- A cover for the bare steel shaft between two rotor heads of a toy helicopter mechanism.
- The shaft is 1.2 mm across and upright.
- The hubs above and below are 3.6 mm across, and their faces are 15 mm apart. End play can bring them 0.2 mm closer.
- The hubs turn in opposite directions at up to 3,000 rpm, so the cover must never be clamped between them.
- It carries no load but its own weight, which should be next to nothing.
- It goes on over the shaft's free end before the heads are brought together.
- 200,000 a year, from a mould with straight pins only.

If the cover touched both hubs at once it would brake them, so its length comes first: 14.5 mm in a space of 15. With the end play used up, 0.3 mm is still free.

It lies loose on the shaft, with a bore of 1.4 mm, and needs no fastening because the hubs keep it in place.

PP is light and slides quietly on steel and on the hub's face. The outside is 3 mm at the ends, a little under the hubs, and swells to 3.3 mm in the middle. That leaves walls of 0.8 to 0.95 mm, and a mass of under 0.1 g.

The bore runs straight through, so the mould's long thin pin can be held at both ends; held at one end only, it would bend under the melt and leave one wall thin.

The model, in CadQuery:

```python
"""Sleeve."""

import cadquery as cq

PLAY = 0.2
LOWER_Z, UPPER_Z = 101.2, 134.9
HUB_FOOT = 4.2
LOWER_HUB_TOP = 14.5
SLEEVE_D, SLEEVE_BELLY_D, SLEEVE_GAP = 3, 3.3, 0.25
SHAFT_D = 1.2
SLEEVE_Z = LOWER_Z + LOWER_HUB_TOP + SLEEVE_GAP
SLEEVE_LENGTH = UPPER_Z - HUB_FOOT - SLEEVE_GAP - SLEEVE_Z

r, bore = SLEEVE_D / 2, (SHAFT_D + PLAY) / 2
sleeve = (
    cq.Workplane("XZ")
    .moveTo(r, 0)
    .threePointArc((SLEEVE_BELLY_D / 2, SLEEVE_LENGTH / 2), (r, SLEEVE_LENGTH))
    .lineTo(bore, SLEEVE_LENGTH)
    .lineTo(bore, 0)
    .close()
    .revolve(360, (0, 0, 0), (0, 1, 0))
)

result = sleeve
```
